- Carries the dispensing head of a conveyor-mounted glue machine on a bridge bar, and keeps its height while it is slid across the belt.
- Datum: the bar's front face, on its slot's centreline.
- Bar: 30 mm high, 280 long. Slot mouth 6.2, lips 3 thick, slot 9.75 deep. The head slides 170 by hand and is then locked.
- Head plate: upright, 39.9 wide, 8 thick. Its two vertical slots, 6.2 wide, stand 13 either side of the middle and run from 24 below to 32 above the datum. From there it moves 22 down and 28 up, driven by a screw, and is locked.
- A rib behind the plate has an upright M5 thread, 5 behind the plate's back. At its highest the rib stops 22 below the datum.
- The head weighs about 0.7 kg. Its outer tips, 30 apart, must stay level.
- Reset at each change of case; 12 a year.

Two adjustments meet here, and loosening one must not disturb the other. So the carriage has its own pair of M6 screws into the bar, 58 mm apart, and a separate pair of M6 threads for the head plate.

A key 40 long and 6.1 wide runs in the 6.2 slot. Its straight sides are 34 long, so 0.1 of play tilts the outer tips by 30 × 0.1 / 34 = 0.09 mm at most. The key is 2.5 high, inside the 3 mm lips. Cheeks 3 high guide the plate in a channel 40 wide. The plate has 0.1 of play there too, over the carriage's height of 30, which adds 30 × 0.1 / 30 = 0.1 mm: with both plays taken up the same way, the outer tips stand about 0.2 mm out of level. That is too much for tips that must stay level, so each part is pressed home while its screws are locked: the carriage down, until the key lies along the slot's lower lip, and the plate sideways, along one cheek. Neither play then tilts the tips.

The web is 10 thick, which gives the height screw's 8.5 head a seat between bar and plate. The plate's threads sit 7 above centre, where its slots reach them over the whole travel and they miss the key. Counterbores 2 deep let 20 mm screws end 9 deep in the 9.75 slot.

It is milled from S235 and zinc plated: the clamp threads are worked at every change of case, and steel wears less than aluminium.

The part in OpenSCAD (millimetres):

```openscad
// Head carriage. It bears on the bridge bar at x = 0, keyed in the slot.
// Its cheeks guide the head plate, which hangs on the height screw.

$fn = 96;

GRID = 30;
SLOT_MOUTH = 6.2;
HEAD_PLATE_W = 40;
HEAD_SCREW_Y = 13;
HEAD_SCREW_Z = 7;
HEAD_SCREW_D = 6;
CARRIAGE_W = 74;
CARRIAGE_T = 10;
CARRIAGE_CHEEK = 3;
CARRIAGE_KEY = 2.5;
CARRIAGE_SCREW_Y = 29;
CARRIAGE_PLAY = 0.1;
CARRIAGE_SINK = 2;
CARRIAGE_SINK_D = 11;
CARRIAGE_R = 3;
HEIGHT_HOLE = 5.2;
CLEAR_M6 = 6.6;
SIDES = [-1, 1];
eps = 0.01;

// Extrudes a profile, drawn in y and z, from x0 to x1.
module along_x(x0, x1) {
    translate([x0, 0, 0])
        rotate([90, 0, 90])
            linear_extrude(x1 - x0)
                children();
}

module slot(length, width) {
    hull()
        for (side = SIDES)
            translate([side * (length - width) / 2, 0])
                circle(d = width);
}

module body() {
    along_x(-CARRIAGE_T - CARRIAGE_CHEEK, 0)
        offset(r = CARRIAGE_R)
            offset(delta = -CARRIAGE_R)
                square([CARRIAGE_W, GRID], center = true);
}

module key() {
    along_x(-eps, CARRIAGE_KEY)
        slot(HEAD_PLATE_W, SLOT_MOUTH - CARRIAGE_PLAY);
}

module head_plate_channel() {
    along_x(-GRID, -CARRIAGE_T)
        square([HEAD_PLATE_W, GRID + 2 * eps], center = true);
}

module carriage_screw_hole() {
    back = -CARRIAGE_T - CARRIAGE_CHEEK;
    along_x(back - eps, eps)
        circle(d = CLEAR_M6);
    along_x(back - eps, back + CARRIAGE_SINK)
        circle(d = CARRIAGE_SINK_D);
}

module carriage() {
    difference() {
        union() {
            body();
            key();
        }
        head_plate_channel();
        for (side = SIDES) {
            translate([0, side * CARRIAGE_SCREW_Y, 0])
                carriage_screw_hole();
            translate([0, side * HEAD_SCREW_Y, HEAD_SCREW_Z])
                along_x(-CARRIAGE_T - eps, eps)
                    circle(d = HEAD_SCREW_D);
        }
        translate([-CARRIAGE_T / 2, 0, 0])
            cylinder(d = HEIGHT_HOLE, h = GRID + 2 * eps, center = true);
    }
}

carriage();
```
